- Stops a switch box's hinged cover at 100° open, by catching an arm that swings up from inside the box.
- Datum: the hinge's axis, and the inner face of the right side wall, which is 1.5 mm steel.
- At 100° the arm's toe comes up from below and must be met 16.2 mm above the axis and 63 mm along the box from it.
- The toe covers 7 to 17.5 mm from the wall. The arm's own web, 15.5 to 17.5 mm from the wall, must pass freely.
- With the cover shut, its parts over this spot come down to 20 mm above the axis.
- Load: a 40 N hand on the cover's edge, 310 mm from the hinge, is 12.4 N·m. At 63 mm that is 197 N upward.
- Dry indoor use.
- Quantity: 1,500 a year.

The toe pushes upward, so the stop is a lip over its path, standing out from the side wall. An angle does this with one bend: 3 mm S355, laser-cut, bent, welded to the wall and powder-coated with the box.

- **Lip height:** its lower face is 16.2 mm above the hinge's axis, which sets the 100°. At 3 mm thick it ends at 19.2 mm, 0.8 mm under the shut cover's parts.
- **Lip reach:** 13.5 mm from the wall. That catches 6.5 mm of the toe and leaves 2 mm for the arm's web to pass.
- **Width:** 30 mm, centred on the contact, so the toe has 15 mm of lip to either side.
- **Leg:** runs 40 mm down the wall below the lip, so the welds take the pull mostly in shear.

The load acts about 8.8 mm from the middle of the leg. 197 N x 8.8 mm over 45 mm³ is 38 MPa, which leaves a good margin for a cover that is dropped open.

The model, in OpenSCAD:

```openscad
// Stop bracket.
// X = 0 is the box's middle, so the wall's inner face lies at X = 88.5.
// Z = 0 is the lip's lower face, 16.2 above the hinge's axis.
// Y = 0 is the lip's far end, 78 along the box from that axis; -Y points to the hinge.

$fn = 96;

BOX_W = 180;
SHEET = 1.5;
THICK = 3;
WALL_X = BOX_W / 2 - SHEET;
LIP_X = 75;
LIP_NEAR = 48;
LIP_FAR = 78;
PAD_X = WALL_X - THICK;
FOOT_Z = -40;
BEND_R = 1.5 * THICK;  // on the middle line of the strip

function arc(c, r, from, to) =
    let (n = $fn / 4)
    [for (i = [0:n]) let (a = from + (to - from) * i / n)
        c + r * [cos(a), sin(a)]];

// Section of the bent strip: the pad down the wall, the lip inwards.
module bent() {
    c = [PAD_X + THICK / 2 - BEND_R, THICK / 2 - BEND_R];
    polygon(concat(
        [[LIP_X, 0], [LIP_X, THICK]],
        arc(c, BEND_R + THICK / 2, 90, 0),
        [[WALL_X, FOOT_Z], [PAD_X, FOOT_Z]],
        arc(c, BEND_R - THICK / 2, 0, 90)
    ));
}

module bracket() {
    rotate([90, 0, 0])
        linear_extrude(LIP_FAR - LIP_NEAR)
            bent();
}

bracket();
```
